Where the upright 28 mm stem of a conveyor's leg stands on its flat foot, a weld fillet of up to 4 mm runs round it, and crumbs and dirty water collect there. This part covers the fillet, goes on over the stem's upper end and carries no load beyond the daily hose jet at 80 °C; 120 are needed a year. With the leg fully lowered, its lower end comes down to 40 mm above the foot, and bolt heads and a cross tube leave a radius of 55 mm round the stem's axis.

A plain ring pushed down the stem hides the weld without a second one. It is turned from acetal bar, because plastic can grip the stem without scoring it: the bore is 27.9 mm, and 0.1 / 28 is a stretch of only 0.4%. Should hot washing slacken the fit, the ring still rests on the foot, so it needs no pin.

Underneath, the bore opens at 45° to 37 mm across. That clears the stem by 4.5 mm at the foot, room for the 4 mm fillet; a square-cornered bore would sit up on the weld and leave a gap.

The outside is 38 mm, so a rim 0.5 mm wide is left to stand on the foot. At 32 mm high it stays 8 mm below the lowered leg. The top edge has a 1.5 mm chamfer.

The part in FreeCAD (millimetres):

```python
"""Stem collar."""

import FreeCAD as App
import Part
from FreeCAD import Vector

PRESS = 0.1  # interference of plastic parts on and in steel
COLLAR_D, COLLAR_H, COLLAR_EDGE, COLLAR_RELIEF = 38, 32, 1.5, 4.5
STEM_D = 28

collar = Part.makeCylinder(COLLAR_D / 2, COLLAR_H)
top_edges = [e for e in collar.Edges if abs(e.CenterOfMass.z - COLLAR_H) < 1e-6]
collar = collar.makeChamfer(COLLAR_EDGE, top_edges)

bore = Part.makeCylinder((STEM_D - PRESS) / 2, COLLAR_H + 2, Vector(0, 0, -1))
# the relief covers the stem's weld
relief_r = STEM_D / 2 + COLLAR_RELIEF
relief = Part.makeCone(relief_r, 0, relief_r)  # 90 degrees, point up

result = collar.cut(bore).cut(relief)
Part.show(result)
```
